Design the fixed contact of a small knife switch that a child works by hand. It carries 1.1 A at most.

Datum: a 2.5 mm rivet that clamps the contact flat on a plastic wall, x along the shut blade, y square to it. The blade's pivot lies at x = -14.7, y = 4.8, and its eye there is 10 mm across. The shut blade is 4.6 mm wide, so its near edge runs along y = 2.5. Its face stands 0.3 mm proud of the wall. It arrives from the +y side, sweeping down to y = 2.5, and your contact must press on that face.

The same rivet clamps a battery spring with a base 8.6 mm across, which must not rest on any portion of your part that moves. The holder's floor passes 7.1 mm from the rivet, on the -y side, tilted 18 degrees to x. On that floor stands a step, 0.5 mm proud of the wall, with a pocket that will follow your part's foot and its edge toward the pivot with 0.1 mm of play, so that it can't turn on its one rivet. Yearly need: 30,000.

The contact has to conduct and spring back each time, so it is phosphor bronze in spring temper, 0.3 mm thick, blanked and bent on a multi-slide machine and nickel plated.

A plate round the rivet stops 0.25 mm short of the blade. Its long straight foot lies along the pocket's edge and keeps it from turning. Beside it a 0.9 mm slit frees a tongue 2.3 mm wide, which reaches 1.5 mm over the blade. The tongue starts at x = -4.9, outside the spring's 4.3 mm radius.

The shut blade lifts the tongue by 0.3 mm. With 5.1 mm of free length and a rigid root, that gives about 4 N and 570 MPa. The 2 mm bridge at the root also gives, so both will be lower. The stress is still high, and wear and set have to be tested.

The tongue's end is flared 30 degrees. Its lip opens to about 0.6 mm above the wall, so the blade, 0.3 mm proud, slides under it.

The model, in FreeCAD:

```python
"""Switch jaw. The lever slides in behind its tongue, led by the flared lip."""

import math
import FreeCAD as App
import Part
from FreeCAD import Vector

BAY_R = 7.3
DIVIDER_T = 0.9
CELL_PITCH = 2 * BAY_R + DIVIDER_T
EYELET_D = 2.5
RIVET_PLAY = 0.1
EYELET_HOLE = EYELET_D + RIVET_PLAY
CONTACT_T, CONTACT_D = 0.3, 9
LEVER_W = 4.6
LEVER_SHUT = 18
JAW_FOOT, JAW_REACH, JAW_SLIT, JAW_BRIDGE, JAW_OVERLAP = 4.6, 7.2, 0.9, 2, 1.5
JAW_LIP_W, JAW_LIP_L, JAW_FLARE, JAW_BEND_R = 2.3, 1, 30, 0.6
BLADE_EDGE = CELL_PITCH * math.sin(math.radians(LEVER_SHUT)) - LEVER_W / 2  # the shut blade's, from the jaw's eyelet
JAW_TONGUE = BLADE_EDGE + JAW_OVERLAP


def rounded_outline(corners):
    """A closed wire through square corners, each given as x, y and radius."""
    points = [Vector(x, y, 0) for x, y, r in corners]
    arcs = []
    for i, p in enumerate(points):
        r = corners[i][2]
        u = (points[i - 1] - p).normalize()
        v = (points[(i + 1) % len(points)] - p).normalize()
        arcs.append((p + u * r, p + (u + v) * (r * (1 - math.sqrt(0.5))), p + v * r))
    edges = []
    for i, (start, middle, end) in enumerate(arcs):
        edges.append(Part.LineSegment(arcs[i - 1][2], start).toShape())
        if corners[i][2] > 0:
            edges.append(Part.Arc(start, middle, end).toShape())
    return Part.Wire(edges)


def jaw_blank(lip):
    """The jaw in the flat: its plate ends beside the shut lever; the tongue springs from its foot and, with a lip of that length, reaches over the blade."""
    top, slit = BLADE_EDGE - 0.25, JAW_LIP_W - JAW_REACH
    outline = rounded_outline([
        (-JAW_REACH, -JAW_FOOT, 0.8),
        (CONTACT_D / 2, -JAW_FOOT, 0.8),
        (CONTACT_D / 2, top, 0.8),
        (slit + JAW_SLIT, top, 0.8),
        (slit + JAW_SLIT, JAW_BRIDGE - JAW_FOOT, 0.4),
        (slit, JAW_BRIDGE - JAW_FOOT, 0.4),
        (slit, JAW_TONGUE + lip, 0),
        (-JAW_REACH, JAW_TONGUE + lip, 0),
    ])
    eyelet = Part.Wire(Part.makeCircle(EYELET_HOLE / 2))
    return Part.makeFace([outline, eyelet], "Part::FaceMakerBullseye")


centre = Vector(-JAW_REACH, JAW_TONGUE, CONTACT_T + JAW_BEND_R)


def on_bend(radius, angle):
    """The point on the lip's bend, at an angle from its start."""
    a = math.radians(angle)
    return centre + Vector(0, radius * math.sin(a), -radius * math.cos(a))


plate = jaw_blank(0).extrude(Vector(0, 0, CONTACT_T))

inner, outer = JAW_BEND_R, JAW_BEND_R + CONTACT_T
flare = math.radians(JAW_FLARE)
reach = Vector(0, math.cos(flare), math.sin(flare)) * JAW_LIP_L
outer_end, inner_end = on_bend(outer, JAW_FLARE), on_bend(inner, JAW_FLARE)
profile = Part.Wire([
    Part.Arc(on_bend(outer, 0), on_bend(outer, JAW_FLARE / 2), outer_end).toShape(),
    Part.LineSegment(outer_end, outer_end + reach).toShape(),
    Part.LineSegment(outer_end + reach, inner_end + reach).toShape(),
    Part.LineSegment(inner_end + reach, inner_end).toShape(),
    Part.Arc(inner_end, on_bend(inner, JAW_FLARE / 2), on_bend(inner, 0)).toShape(),
    Part.LineSegment(on_bend(inner, 0), on_bend(outer, 0)).toShape(),
])
lip = Part.Face(profile).extrude(Vector(JAW_LIP_W, 0, 0))

result = plate.fuse(lip).removeSplitter()
Part.show(result)
```
